Background: a quadcopter's right front motor sits on the end of this arm. Dimensions are in mm from the craft's centre, x right, y forward.

1. The motor axis is at (157, 73.5). The motor lies on top, with three M2.5 screws on a 14.7 circle, one of them pointing outward, and a shaft clip that needs an 8 opening.
2. A soft foot presses into the underside on the same axis with a collar 10.3 in diameter and 1.4 high.
3. The root is gripped between two flat plates, which reach to 139 from the motor axis. M3 screws pass at (10, 35.5) and (18.5, 27).
4. The opposite arm butts against it at x = 0, from y = 31.3 to 40.5.
5. Thrust is 12 N upward; the motor may rise 5 at most.
6. Mass at most 22 g. Outdoor use, with crashes.
7. 300 a year. The shop cuts no carbon sheet.

Stiffness and mass pull against each other here. Phenolic laminate 5 mm thick would rise about 10 mm. Solid aluminium is stiff enough but weighs about 27 g. I rout the arm from 5 mm 7075-T6 and cut a channel 6.4 × 4.2 mm into the underside, 124 mm long, which takes out 9 g.

The shank widens from 9 mm at the pad to 12 mm at the root, as the moment grows. Mid-shank I is 60 mm⁴, so the tip rises 12 × 139³/(3 × 71,000 × 60) = 2.5 mm. The channel stops 134 mm from the motor, short of the plates, so the gripped root is solid. The stress there is 12 × 134/27 = 60 MPa.

The pad is 20 mm wide and runs out to a point with a small window. Its bore is 8.5 mm, and a 10 mm seat, 1.5 mm deep, grips the foot's collar. Motor holes of 2.9 mm let the screws pass freely. Anodising protects the metal from damp.

CAD program (build123d, mm):

```python
"""Right front arm. Origin on the motor axis at the underside, x outward along the arm, z up; on the craft the arm is turned by FRONT_SWEEP and set at FRONT_MOTOR."""

import math
from build123d import *

ARM_T = 5
ROOT_INNER = (10, 35.5)  # the two screws through the root, measured from the craft's centre
ROOT_OUTER = (18.5, 27)
M3_HOLE = 3.2
LEAD_IN = 0.3  # chamfer where a root screw enters
FRONT_MOTOR, FRONT_SWEEP = (157, 73.5), 16.5
PAD_R = 10
PAD_POINT = 20.5  # where the flanks of the spear meet
PAD_POINT_R = 2
NECK_X, NECK_W, NECK_R = -10.3, 9, 9
SHANK_X, SHANK_W = -140, 12
MOTOR_BORE = 8.5
MOTOR_PCD = 14.7  # three-screw face of the DJI FPV drone's motor, 3 x M2.5
MOTOR_HOLE = 2.9  # ISO 273 medium for M2.5
FOOT_SEAT_D, FOOT_SEAT_DEPTH = 10, 1.5  # centres the foot under the pad
CHANNEL_W, CHANNEL_DEPTH, CHANNEL_R = 6.4, 4.2, 2.5
CHANNEL_FROM = -10
FRONT_CHANNEL_TO = -134
POINT_WINDOW = [(10.5, -2.1), (15, 0), (10.5, 2.1)]
POINT_WINDOW_R = 1
ARM_ROOT = [(22.8, 23.6, 3), (18, 21.3, 3), (6, 31.3, 3), (0, 31.3, 0.5), (0, 40.5, 0.5)]
FRONT_ROOT_HEEL = (12.5, 40.5, 3)
FRONT_ROOT_JOINS = (-139.5, -144)  # where the outer and the inner edge of the shank run into the root


def from_below(points, z):
    return [Location((x, y, z), (180, 0, 0)) for x, y in points]


def outline(corners, radius=0):
    """A face through corners (x, y) or (x, y, radius); radius rounds those that name none."""
    with BuildSketch() as face:
        with BuildLine():
            Polyline(*[c[:2] for c in corners], close=True)
        make_face()
        for x, y, *own in corners:
            if r := own[0] if own else radius:
                fillet(face.vertices().sort_by_distance((x, y, 0))[0], r)
    return face.sketch


STANDING = (Align.CENTER, Align.CENTER, Align.MIN)
SCREW_HOLE = {"radius": M3_HOLE / 2, "counter_sink_radius": M3_HOLE / 2 + LEAD_IN, "counter_sink_angle": 90}


def make_arm(motor, sweep, root, holes, outer_x, inner_x, outer_side, channel_to):
    """An arm of the right side. root and holes are given on the craft."""
    to_arm = Location((*motor, 0), (0, 0, sweep)).inverse()
    local = lambda c: (*tuple((to_arm * Pos(c[0], c[1])).position)[:2], *c[2:])
    half_width = lambda x: (NECK_W + (SHANK_W - NECK_W) * (x - NECK_X) / (SHANK_X - NECK_X)) / 2
    flank = math.asin(PAD_R / PAD_POINT)
    shoulder = math.atan2(NECK_W / 2, NECK_X) - math.acos(PAD_R / math.hypot(NECK_X, NECK_W / 2))
    middle, half_turn = (shoulder + math.pi / 2 - flank) / 2, (shoulder - math.pi / 2 + flank) / 2
    cheek = (PAD_R / math.cos(half_turn) * math.cos(middle), PAD_R / math.cos(half_turn) * math.sin(middle))
    side = lambda s, x: [(cheek[0], s * cheek[1], PAD_R), (NECK_X, s * NECK_W / 2, NECK_R), (x, s * half_width(x), 3)]
    corners = [(PAD_POINT, 0, PAD_POINT_R), *side(outer_side, outer_x), *map(local, root), *side(-outer_side, inner_x)[::-1]]
    with BuildPart() as arm:
        with BuildSketch():
            add(outline(corners))
            Circle(MOTOR_BORE / 2, mode=Mode.SUBTRACT)
            add(outline(POINT_WINDOW, POINT_WINDOW_R), mode=Mode.SUBTRACT)
        extrude(amount=ARM_T, dir=(0, 0, 1))
        with BuildSketch(), Locations((CHANNEL_FROM, 0)):
            RectangleRounded(CHANNEL_FROM - channel_to, CHANNEL_W, CHANNEL_R, align=(Align.MAX, Align.CENTER))
        extrude(amount=CHANNEL_DEPTH, mode=Mode.SUBTRACT)
        Cylinder(FOOT_SEAT_D / 2, FOOT_SEAT_DEPTH, align=STANDING, mode=Mode.SUBTRACT)
        with PolarLocations(MOTOR_PCD / 2, 3):
            Hole(MOTOR_HOLE / 2)
        with Locations(*from_below(map(local, holes), 0)):
            CounterSinkHole(**SCREW_HOLE)
    return arm.part


result = make_arm(FRONT_MOTOR, FRONT_SWEEP, ARM_ROOT + [FRONT_ROOT_HEEL], [ROOT_INNER, ROOT_OUTER], *FRONT_ROOT_JOINS, -1, FRONT_CHANNEL_TO)
```
